Two legs of a spraying drone lean toward each other at 18.5° from upright, and this part keeps them from spreading. At the joints' height the legs' axes are 514 mm apart. Each joint has a socket for a 16 mm tube, square to the leg and sloping down toward the middle; the tube stops 15 mm from the leg's axis, the socket ends at 40 mm, and a 3 mm bolt crosses it level at 29 mm. The middle must be level and straight for at least 80 mm, since radars are clamped there, and the tank's underside is about 30 mm above the joints' height. The pull is about 90 N with the full aircraft standing. 6,000 a year go into mud and spray.

The sockets slope and the radars need a level middle, so the tube has one 18.5° bend at each end. Each bend's corner lies 58 mm from the leg's axis. With a 64 mm radius, four times the diameter, the curve starts at about 48 mm, clear of the socket's end.

The level part then lies 18 mm below the joints, which also takes it away from the tank. The 90 N pull acts with that offset: 1.7 N m on a section modulus of 227 mm³ is 7 MPa, plus about 1 MPa direct.

A 16 x 1.5 mm tube of 6061 is therefore ample. It is bent in the T4 temper, drilled and then aged to T6, because the hard temper would be more likely to crack. A 3.2 mm cross hole near each end takes the bolt.

CAD program (CadQuery, mm):

```python
"""Crossbar. The origin is the middle of the level part's axis, 18.4 mm below the joints' height; z points up."""

import math
import cadquery as cq

SKID_X = 328
GEAR_WALL = 1.5
LEG_LEAN = 18.5
BAR_AT, BAR_D, BAR_START, BAR_CORNER, BAR_BEND_R, BAR_SCREW = 224, 16, 15, 58, 64, 29
SIDES = (1, -1)


def sin(a):
    return math.sin(math.radians(a))


def cos(a):
    return math.cos(math.radians(a))


BAR_X = SKID_X - BAR_AT * sin(LEG_LEAN) - BAR_CORNER * cos(LEG_LEAN)


def on_bar(s, along):
    """The (x, z) of a point on a raised end's axis, at a distance from the corner."""
    return (s * (BAR_X + along * cos(LEG_LEAN)), along * sin(LEG_LEAN))


BAR_HOLES = [on_bar(s, BAR_CORNER - BAR_SCREW) for s in SIDES]

run = BAR_CORNER - BAR_START
ends = [on_bar(s, run) for s in SIDES]
bend = BAR_BEND_R * math.tan(math.radians(LEG_LEAN / 2))  # from the corner to where the bend starts

path = (
    cq.Workplane("XZ")
    .moveTo(*ends[0])
    .lineTo(*on_bar(1, bend))
    .tangentArcPoint((BAR_X - bend, 0), relative=False)
    .lineTo(-(BAR_X - bend), 0)
    .tangentArcPoint(on_bar(-1, bend), relative=False)
    .lineTo(*ends[1])
)

end_plane = cq.Plane(
    origin=(ends[0][0], 0, ends[0][1]),
    xDir=(0, 1, 0),
    normal=(cos(LEG_LEAN), 0, sin(LEG_LEAN)),
)
bar = (
    cq.Workplane(end_plane)
    .circle(BAR_D / 2)
    .circle(BAR_D / 2 - GEAR_WALL)
    .sweep(path)
)

screw_holes = cq.Workplane("XZ").pushPoints(BAR_HOLES).circle(3.2 / 2).extrude(BAR_D, both=True)

result = bar.cut(screw_holes)
```
